The white rear shell of a toy car has a window over a small lamp, and this part closes it from inside. Coordinates are x to the tail, y to the side, z up, in mm. Seen from above, the opening has corners at (54, ±30), (65, ±31), (76, ±29.6), (82, ±23) and (84, ±8), with 3 mm radii. The shell is 1.5 thick. Its outer skin passes smoothly through (57, ±36.8, 47.6), (71.5, ±36, 45.4), (81.5, ±32.4, 45), (91.4, 0, 49), (55.5, ±30, 55.6), (68.5, ±28.6, 52.4), (77.5, ±25.4, 50.8), (85.5, 0, 51.7), (73, 0, 55.9) and (46.8, 0, 63.9). Four 2 mm pegs point down from the shell at (60, ±33.2) and (86.4, ±8). A child must not be able to remove the part, and 200,000 are needed a year.

The window must let the lamp glow through, look like dark glass and stay in. I mould it in smoke-tinted polycarbonate, which is clear and tough.

A flange behind the shell reaches 1 mm past the opening all round, so the pane can't be pulled outward. The flange is 1.1 mm thick and follows the shell's inner face with 0.2 mm between them. A raised field fills the opening with 0.15 mm play at its edge and ends 0.3 mm below the outer skin, so the shell's edge stands proud and takes the scratches. There the pane is 2.5 mm thick.

Four round eyes, 5 mm across with 2.15 mm holes, go over the pegs. They place the pane and give the cement a hold out of sight. The gate is on the flange, which the shell hides.

The model, in CadQuery:

```python
"""Rear window."""

import math
import cadquery as cq

WALL, PANE = 1.5, 1.1
GAP = 0.1  # half the gap between the shell and the pane's flange
PEG_HOLE = 2.15


def toward(a, b):
    return math.degrees(math.atan2(b[1] - a[1], b[0] - a[0]))


def step(a, length, angle):
    return (a[0] + length * math.cos(math.radians(angle)), a[1] + length * math.sin(math.radians(angle)))


BODY_RINGS = [
    [(-52, 0, 8), (-46, 27, 8), (-30, 40.3, 8), (-10, 43, 8), (8, 43.2, 8), (24, 43.8, 8), (41, 47.4, 8), (58, 48.8, 8), (75, 48.4, 8), (88.5, 43.6, 8), (95.5, 28.5, 8), (97.7, 14, 8), (98.3, 0, 8)],
    [(-51, 0, 24), (-45, 26.5, 24), (-30, 39, 24), (-10, 41.6, 24), (8, 42, 24), (24, 42.6, 24), (41, 46.3, 24), (58, 48.2, 24), (75, 47.7, 24), (88, 43, 24), (94.8, 28, 24), (97, 14, 24), (97.6, 0, 24)],
    [(-49, 0, 36), (-43, 25.5, 36), (-29, 37.5, 36), (-10, 40, 36), (8, 40.5, 36), (24, 41.2, 36), (41, 44, 37), (58, 46.8, 37), (74.5, 46.4, 36.5), (87, 41.8, 35), (93.4, 27.5, 36), (95.6, 13.5, 36.5), (96.2, 0, 36.5)],
    [(-45, 0, 43), (-40, 23.5, 43), (-27, 35, 43), (-9, 37.6, 43), (8, 38.5, 43.5), (24, 39.4, 44), (41, 41, 45), (58, 42.6, 43.6), (73.5, 42, 42.8), (84.5, 37.6, 40.5), (91.4, 26, 43), (93.6, 13, 44), (94.2, 0, 44)],
    [(-38, 0, 49), (-34, 20, 49), (-23, 30, 49), (-7, 33, 49), (9, 34.5, 50), (24, 36, 51), (41, 37.2, 51.5), (57, 36.8, 47.6), (71.5, 36, 45.4), (81.5, 32.4, 45), (88.6, 23, 48.4), (90.8, 11.5, 49), (91.4, 0, 49)],
    [(-26, 0, 55), (-23, 15, 55), (-15, 23, 55.5), (-3, 26.5, 56), (11, 28.5, 57), (25, 30, 58.5), (41, 30.6, 59), (55.5, 30, 55.6), (68.5, 28.6, 52.4), (77.5, 25.4, 50.8), (83, 18, 51.2), (85, 9, 51.6), (85.5, 0, 51.7)],
    [(-6, 0, 61), (-4, 8, 61), (1, 13, 61.5), (9, 16, 62.5), (19, 17.5, 63.5), (29, 18.3, 64), (41, 18.5, 63.6), (52, 18, 61), (61, 16.5, 58.4), (67, 14, 56.8), (71, 10, 56), (72.6, 5, 55.9), (73, 0, 55.9)],
    [(26, 0, 66), (26.5, 1.5, 65.95), (28, 2.8, 65.8), (30, 3.6, 65.6), (33, 4, 65.3), (36, 4, 65), (39, 4, 64.7), (41, 4, 64.5), (43, 3.8, 64.3), (45, 3.2, 64.1), (46, 2.3, 64), (46.6, 1.2, 63.94), (46.8, 0, 63.92)],
]
REAR_WINDOW = [(54, 30), (65, 31), (76, 29.6), (82, 23), (84, 8)]
WINDOW_PEGS = [(60, 33.2), (86.4, 8)]


def whole(half):
    """An outline of the right side with its mirror image."""
    return half + [(p[0], -p[1], *p[2:]) for p in reversed(half) if p[1]]


def inset(outline, by):
    """A polygon moved inward."""
    out, n = [], len(outline)
    sign = math.copysign(1, sum(a[0] * b[1] - b[0] * a[1] for a, b in zip(outline, outline[1:] + outline[:1])))
    for i, p in enumerate(outline):
        a, b = toward(outline[i - 1], p), toward(p, outline[(i + 1) % n])
        turn = (b - a + 180) % 360 - 180
        out.append(step(p, by / math.cos(math.radians(turn / 2)), a + turn / 2 + 90 * sign))
    return out


def gentle(p, q):
    return cq.Vector(*(2 * u * v / (u + v) if u * v > 0 else 0 for u, v in zip(p.toTuple(), q.toTuple())))


def sculpt(rings, wall=0, count=18):
    """A smooth skin through rings, each given for the right side; with wall, the surface so far inside it. The last ring closes the top."""
    rings = [[cq.Vector(*p) for p in whole(r)] for r in rings]
    gaps = [sum((q - p).Length for p, q in zip(a, b)) / len(a) for a, b in zip(rings, rings[1:])]
    rates = [[(q - p) * (1 / h) for p, q in zip(a, b)] for a, b, h in zip(rings, rings[1:], gaps)]
    slopes = [rates[0], *([gentle(p, q) for p, q in zip(a, b)] for a, b in zip(rates, rates[1:])), rates[-1]]
    grid = []
    for i in range(count):
        s, k = i * sum(gaps) / (count - 1), 0
        while k < len(gaps) - 1 and s > gaps[k]:
            s, k = s - gaps[k], k + 1
        t, h = s / gaps[k], gaps[k]
        grid.append([a * ((1 + 2 * t) * (1 - t) ** 2) + p * (t * (1 - t) ** 2 * h) + b * (t * t * (3 - 2 * t)) + q * (t * t * (t - 1) * h) for a, b, p, q in zip(rings[k], rings[k + 1], slopes[k], slopes[k + 1])])
    wires, n = [], len(grid[0])
    for i, ring in enumerate(grid):
        if i == count - 1:
            inward = [cq.Vector(0, 0, -1)] * n
        else:
            onward = [q - p for p, q in zip(grid[i - 1], grid[i + 1])] if i else [cq.Vector(0, 0, 1)] * n
            inward = [((ring[(j + 1) % n] - ring[j]).normalized() + (ring[j] - ring[j - 1]).normalized()).cross(onward[j]).normalized() for j in range(n)]
        points = [p + v * wall for p, v in zip(ring, inward)]
        edge = cq.Edge.makeSpline(points[n // 2 :] + points[: n // 2], periodic=True, parameters=list(range(n + 1)))
        wires.append(cq.Wire.assembleEdges([edge]))
    return cq.Solid.makeLoft(wires)


def window_prism(grow=0):
    return (
        cq.Workplane("XY", origin=(0, 0, 33))
        .polyline(inset(whole(REAR_WINDOW), -grow))
        .close()
        .extrude(70 - 33)
        .edges("|Z")
        .fillet(3 + grow)
    )


outline = window_prism(1)
plug = window_prism(-0.15)
pegs = [(x, side * y) for x, y in WINDOW_PEGS for side in (1, -1)]

bosses = cq.Workplane("XY", origin=(0, 0, 30)).pushPoints(pegs).circle(5 / 2).extrude(70 - 30)
holes = cq.Workplane("XY", origin=(0, 0, 25)).pushPoints(pegs).circle(PEG_HOLE / 2).extrude(70 - 25)

glass = (
    outline.union(bosses)
    .intersect(cq.Workplane(obj=sculpt(BODY_RINGS, WALL + 2 * GAP)))
    .union(plug.intersect(cq.Workplane(obj=sculpt(BODY_RINGS, 0.3))))
    .cut(cq.Workplane(obj=sculpt(BODY_RINGS, WALL + 2 * GAP + PANE)))
    .cut(holes)
)

result = glass
```
